Lid for a small deck hatch on an electric boat, with two motor controllers hanging under it.

- Datum: the hatch's centre. The rim is 124 x 70 mm and the opening 108 x 54 mm. M3 inserts sit at ±57.5, ±30.5 mm, outside a soft gasket in the rim.
- Each controller has a 37 x 16 mm base with two M3 holes 30 mm apart. Together they give off about 8 W for up to 11 minutes, and cut back at 75 °C.
- These must pass through it: a power socket (21 mm body, 30 x 27 mm flange, nut behind), an M12 signal socket, two M12 x 1.5 cable glands tightened with a 15 mm spanner, and an M6 x 0.75 vent.
- Air up to 30 °C, spray, and the odd wave over the top.
- Two a year.

Heat decides the material. A plastic lid would trap 8 W; an aluminium one soaks it up and sheds it. This lid weighs 0.17 kg. Even if it lost nothing, 8 W x 650 s / (0.17 kg x 900 J/kgK) = 34 K, or 64 °C on a 30 °C day, under the cut-back.

It is milled from 6061-T6, 124 x 70 x 8 mm. The thickness gives glands, signal socket and vent their threads in the lid itself, so only the power socket needs a nut. It also leaves 2 mm of metal over the controllers' blind M3 holes, so those can't leak.

The controllers lie side by side near one end, with the signal socket between them. The power socket is near the middle. The glands share the other end, 28 mm apart, which leaves 11 mm between their caps for the spanner.

CAD program (CadQuery, mm):

```python
"""Controller lid. The heat spreader of two speed controllers; a vent evens the pressure when spray chills it."""

import cadquery as cq

CONTROLLER_HATCH = (106, 124, 70, 10, 8, 36)
HATCH_SCREW = 4.5
SMALL_VENT_AT = (-5, 21)
SMALL_VENT_THREAD = (6, 0.75)
POWER_PLUG_X = (-52, 117)
SIGNAL_PLUG_X, MOTOR_GLAND = 68, (150, 14)
ESC_AT, ESC_PITCH = (76, 17), 30
M3_CLEAR = 3.4
CORNERS = [(-1, -1), (-1, 1), (1, -1), (1, 1)]


def holes(points, d, depth):
    return cq.Workplane("XY").pushPoints(points).circle(d / 2).extrude(depth)


def hatch_screws(hatch):
    return [(sx * (hatch[1] / 2 - HATCH_SCREW), sy * (hatch[2] / 2 - HATCH_SCREW)) for sx, sy in CORNERS]


def esc_screws():
    return [(ESC_AT[0] - CONTROLLER_HATCH[0] + e * ESC_PITCH / 2, s * ESC_AT[1]) for e, s in CORNERS]


def lid_threads():
    x = CONTROLLER_HATCH[0]
    return [(SIGNAL_PLUG_X - x, 0), *((MOTOR_GLAND[0] - x, s * MOTOR_GLAND[1]) for s in (-1, 1))]


x, length, width, _, thick, _ = CONTROLLER_HATCH
lid = (
    cq.Workplane("XY")
    .box(length, width, thick, centered=(True, True, False))
    .edges("|Z")
    .fillet(2)
    .faces(">Z")
    .edges()
    .chamfer(1)
    .cut(holes([(POWER_PLUG_X[1] - x, 0)], 21.3, thick))
    .cut(holes(lid_threads(), 12, thick))
    .cut(holes([SMALL_VENT_AT], SMALL_VENT_THREAD[0], thick))
    .cut(holes(hatch_screws(CONTROLLER_HATCH), M3_CLEAR, thick))
    .cut(holes(esc_screws(), 3, 4.5))
    .cut(holes(esc_screws(), 2.5, 6))
)

result = lid
```
